- Runs along the top inner edge of a welded aluminium hull, one on each side. The deck, the lifting handles and a camera lift's saddle are all screwed down to it.
- Datum: hull centre plane x = 0, y aft, z above ground.
- The hull wall's inner face is at x 181. The belly's folded rims end at y -381 and y 440, with their tops at z 222, flush with this part.
- M5 screws come from above on the line x 173, at y -356, -289, -222, -140, -59, 73, 126, 190, 270, 365 and 425.
- An equipment tray 320 mm wide must drop in between the two sides.
- Two people lift the robot by its handles, about 300 N at each, taken at y -59 and 73.
- The screws are undone for service; quantity 120 a year.

Screws that are undone in service need real thread, and a folded lip of 3 or 4 mm would give an M5 less than one diameter. A welded-in bar gives more. I saw it from 6061-T6 flat, 16 x 10 mm: the 10 mm height is two diameters of thread, and the 16 mm width leaves 5.5 mm of metal on each side of a hole.

The width also suits the tray. With 16 mm against each wall the opening is 330 mm, 5 mm clear on each side of the tray.

The bar is 820 mm long, which leaves a 0.5 mm gap to each rim for the weld. Its eleven holes go right through, so swarf and water don't collect in them. They are drilled and tapped after welding, because the heat would shift holes made before. The section is plain and both sides use the same piece.

CAD program (build123d, mm):

```python
"""Deck rail. X here is the hull's y; Y = 0 is the screw line, 173 from the hull's centre plane, and Z = 0 is the top face, at the hull's z 222."""

from build123d import *

SHEET_T = 3
FACET = 26
NOSE_Y = -425
TAIL_Y = 461
FLANGE_W = 18
RIM_FRONT, RIM_REAR, WELD_GAP = NOSE_Y + FACET + FLANGE_W, TAIL_Y - SHEET_T - FLANGE_W, 0.5
RAIL_W = 16
RAIL_H = 10
DECK_SCREW_Y = (-140, 270, 365, 425)
SADDLE_SCREW_Y = (-356, -289, -222)
HANDLE_Y = (-44, 88)
LUG_STEP = 15
LUG_SCREW_Y = [y - LUG_STEP for y in HANDLE_Y]
EDGE_Y = 158
EDGE_STEP = 32
EDGE_SCREW_Y = (EDGE_Y - EDGE_STEP, EDGE_Y + EDGE_STEP)
RAIL_SCREW_Y = sorted([*SADDLE_SCREW_Y, *DECK_SCREW_Y, *LUG_SCREW_Y, *EDGE_SCREW_Y])


def holes(points, d):
    """Through holes along Z."""
    with Locations(*points):
        Hole(d / 2)


def block(middle, size, mode=Mode.ADD):
    with Locations(middle):
        Box(*size, mode=mode)


start = RIM_FRONT + WELD_GAP
end = RIM_REAR - WELD_GAP
places = RAIL_SCREW_Y
thread = 5
height = RAIL_H

with BuildPart() as bar:
    block(((start + end) / 2, 0, -height / 2), (end - start, RAIL_W, height))
    holes([(p, 0) for p in places], thread)

result = bar.part
```
